A push link rocks a shaft 30° to either side, and your part joins the two.

The shaft is 20 mm in diameter with a seat for a 6 x 6 x 14 mm square-ended key, which stands 2.5 mm out of it. Your part is clamped endways between a 26 mm sleeve and a 26 mm washer. The link's pin is a 10 mm shoulder screw with an M8 thread 13 mm long, parallel to the shaft and 60 mm from it, on the side directly away from the key. The screw goes in from the washer's side.

The link pushes and pulls with up to 470 N, reversing at every half turn of the drive, and holds 750 N when someone leans on the shaft's load at the end of its swing. Any slack at the shaft shows up as uneven strips at the knife. It works inside a housing, with some kitchen damp. 200 are needed a year.

Bending hardly matters here: 750 N at 39 mm from the hub's edge, on a section 26 by 15 mm, is only 17 MPa. Key and thread set the thickness. The torque is at most 750 × 0.06 = 45 N m, or 4,500 N at the shaft's surface; on 14 by 2.5 mm of key that is 129 MPa. A thickness of 15 mm takes the whole key and all 13 mm of the screw's thread.

So it is laser-cut from 15 mm S235 plate, then reamed, broached, tapped and zinc plated. The hub is 42 mm across and the arm 26 mm wide with a round end. The bore is reamed to 20.02 mm to keep slack small, and chamfered so it starts easily on the shaft. The keyway lies opposite the arm, where 8 mm of metal is left behind it. A close bore doesn't stop the lever turning on the shaft; the key does. A keyway 6.00 mm wide would miss the need for no slack: the key may be 0.03 mm narrower, which lets the pin move 0.03 × 60 / 12.5 = 0.14 mm before the key bears. So it is broached to 6 P9 (5.958 to 5.988 mm), the tight fit for a reversing load, and drawn at the middle of that, 5.973 mm. The narrowest key, 5.970 mm, is still 0.018 mm loose in the widest such keyway, or 0.09 mm at the pin, so a key that slides in by hand must be changed for a wider one. The key must be as tight in the shaft: a seat 6.00 mm wide, whose sides end 9.5 mm from the axis, would let the pin move another 0.03 × 60 / 9.5 = 0.19 mm, so the shaft's designer is asked to cut the seat to 6 P9 too.

The part in CadQuery (millimetres):

```python
"""Sweep lever."""

import cadquery as cq

SHAFT_D = 20
KEYWAY_W = 5.973  # the middle of 6 P9, tight on the key
KEY_TOP = 12.8
SWEEP_LEVER_R = 60
SWEEP_LEVER_T = 15


def keyway(width, top, low, high):
    return (
        cq.Workplane("XY", origin=(0, 0, low))
        .box(top, width, high - low, centered=(False, True, False))
    )


lever = (
    cq.Workplane("XY")
    .circle(21)
    .extrude(SWEEP_LEVER_T)
    .union(
        cq.Workplane("XY")
        .center(-SWEEP_LEVER_R / 2, 0)
        .slot2D(SWEEP_LEVER_R + 26, 26)
        .extrude(SWEEP_LEVER_T)
    )
    .faces(">Z")
    .workplane(origin=(0, 0, SWEEP_LEVER_T))
    # a 90 degree countersink chamfers the mouth of the bore
    .cskHole(SHAFT_D + 0.02, SHAFT_D + 1, 90)
    .pushPoints([(-SWEEP_LEVER_R, 0)])
    .hole(8)
    .cut(keyway(KEYWAY_W, KEY_TOP, 0, SWEEP_LEVER_T))
)

result = lever
```
